- Holds the four AA cells of a small drag-sail satellite through launch. Datum: centre of the box, on the floor plate; x runs along the cells.
- Cells: 14.5 mm diameter, 50.4 long, side by side. At each end they carry 0.3 mm links and a 1 mm insulating sheet.
- Above them: a foam pad squeezed to 1 mm, under a lid held by M2.5 screws at (±9, ±31.7).
- Floor plate: M2.5 screws come up at (±17, ±31.7).
- Side plate against the -x end: M3 screws at y ±31.5, 8 mm up.
- Free room: 60 mm along x, 69 across (between the side plate's end pillars), 18 high.
- Load: 9 g on 120 g of cells, about 11 N in any direction.
- Two a year.

The box has to locate four cells and take screws from three sides. At two a year I mill it from a block of 6061, which is strong enough for 11 N.

The pocket is 53.4 mm long: the cell, a link and a sheet at each end, and 0.4 of play. Across, four cells and 0.4 make 58.4. Its corners have a 2 mm radius for the cutter.

The end walls are 2 mm. The side walls are 5.1, because every thread lies in them. The M3 threads leave 0.8 mm toward the cells, which is the thinnest place. Lid and floor screws have blind holes 7.5 mm deep, in a box 16.5 high.

The floor is just 1 mm, since it carries only the cells' 11 N and lies on a plate. The pocket is 15.5 deep: a cell and the squeezed pad, so the lid clamps the cells through foam and closes on the rim.

The model, in FreeCAD:

```python
"""Battery box."""

import FreeCAD as App
import Part
from FreeCAD import Vector

FLOOR_Z, FLOOR_T = 9, 2
BAY_Z = FLOOR_Z + FLOOR_T
WINDOW_Z = 19
CELL_D = 14.5
CELL_L = 50.4
LINK_T = 0.3
INSULATOR_T = 1
PAD_SQUEEZED = 1
CELL_END_PLAY = 0.4
BOX_WALL, BOX_FLOOR, BOX_W, BOX_CORNER = 2, 1, 68.6, 2
BOX_L, BOX_H = CELL_L + CELL_END_PLAY + 2 * (LINK_T + INSULATOR_T + BOX_WALL), BOX_FLOOR + CELL_D + PAD_SQUEEZED
BOX_ROOM = 4 * CELL_D + 0.4
BOX_FEET = [(x, y) for x in (-17, 17) for y in (-31.7, 31.7)]
BOX_LID_SCREWS = [(x, y) for x in (-9, 9) for y in (-31.7, 31.7)]
WEB_SCREW_Y, WEB_SCREW_Z = 31.5, WINDOW_Z

BOX_HOLE = 7.5

box = Part.makeBox(BOX_L, BOX_W, BOX_H, Vector(-BOX_L / 2, -BOX_W / 2, 0))

room_l = BOX_L - 2 * BOX_WALL
room = Part.makeBox(room_l, BOX_ROOM, BOX_H, Vector(-room_l / 2, -BOX_ROOM / 2, BOX_FLOOR))
room = room.makeFillet(BOX_CORNER, [e for e in room.Edges if e.BoundBox.ZLength > BOX_H / 2])

holes = [Part.makeCylinder(2.5 / 2, BOX_HOLE, Vector(x, y, BOX_H), Vector(0, 0, -1)) for x, y in BOX_LID_SCREWS]
holes += [Part.makeCylinder(2.5 / 2, BOX_HOLE, Vector(x, y, 0)) for x, y in BOX_FEET]
holes += [
    Part.makeCylinder(3 / 2, BOX_HOLE, Vector(-BOX_L / 2, s * WEB_SCREW_Y, WEB_SCREW_Z - BAY_Z), Vector(1, 0, 0))
    for s in (-1, 1)
]

result = box.cut([room] + holes)
Part.show(result)
```
